Design the bearing holder for the end rollers of a small belt conveyor. Each machine has four, so 80 a year; one design should fit every corner.

Origin: the roller's axis, at the outer face of the conveyor's side member.
- Side member: 40 mm high, centred on the axis height, starting 10 to 12 mm inward along the conveyor. Slots for M5 nuts run at 10 mm above and below centre.
- Bearing: 10 x 26 x 8, standing outward from that face. One shaft runs on through the holder.
- A pulley hub turns 11.75 mm outside the face.
- A strip lies 21.9 mm above the axis.
- At the tail, an M5 jack screw pushes the holder along the conveyor, 5.5 mm outside the face and at axis height. Its block stands 41 mm inward.

Radial load is up to 450 N. The outer ring must be able to slide a little endways.

The pulley hub sets the thickness. An 8.15 mm seat takes the 8 mm bearing with 0.15 mm of end float, and a 2.85 mm lip with a 21 mm hole keeps the ring in while the shaft passes. That makes 11 mm and leaves 0.75 mm to the hub.

The height is 40 mm, like the side member. That leaves 7 mm of metal above and below the 26.01 mm bore, where the pressure is only 450 / (26 × 8) = 2.2 MPa.

Two M5 clearance holes lie 25 mm inward, at the slots' heights, so the screws grip solid member and the tail holders can still slide. The inward end is flat, at 34 mm, and the jack screw presses on the middle of its thickness.

The outline is the same above and below the axis, so one piece turned over serves both sides. It is milled from 6061-T6 in two set-ups, with the seat bored to H7.

CAD program (FreeCAD, mm):

```python
"""Roller lug."""

import FreeCAD as App
import Part
from FreeCAD import Vector

RIGHT = Vector(1, 0, 0)
CLEAR = {3: 3.4, 4: 4.5, 5: 5.5, 6: 6.6, 8: 9}
LEAD_IN = 0.5  # chamfer on shaft ends and seats
PROFILE = 40
HALF = PROFILE / 2
LANE_SLOTS = (-10, 10)  # heights of its side slots
LUG_T, LUG_TAIL, LUG_SCREWS = 11, 34, 25
BEARING_D = 26
BEARING_W = 8
BEARING_SHOULDER = 21
BEARING_SEAT, BEARING_FLOAT = BEARING_D + 0.01, 0.15  # H7: the outer rings slide, and each has this end float


def bearing_seat(point, way, thickness):
    shoulder = Part.makeCylinder(BEARING_SHOULDER / 2, thickness, point, way)
    seat = Part.makeCylinder(BEARING_SEAT / 2, BEARING_W + BEARING_FLOAT, point, way)
    lead_in = Part.makeCone(BEARING_SEAT / 2 + LEAD_IN, BEARING_SEAT / 2, LEAD_IN, point, way)
    return [shoulder, seat, lead_in]


lug = Part.makeBox(LUG_T, HALF + LUG_TAIL, PROFILE, Vector(0, -HALF, -HALF))
corners = [
    e for e in lug.Edges
    if abs(e.CenterOfMass.y + HALF) < 0.01 and abs(abs(e.CenterOfMass.z) - HALF) < 0.01
]
lug = lug.makeFillet(15, corners)

for tool in bearing_seat(Vector(0, 0, 0), RIGHT, LUG_T):
    lug = lug.cut(tool)
for z in LANE_SLOTS:
    lug = lug.cut(Part.makeCylinder(CLEAR[5] / 2, LUG_T, Vector(0, LUG_SCREWS, z), RIGHT))

result = lug.removeSplitter()
Part.show(result)
```
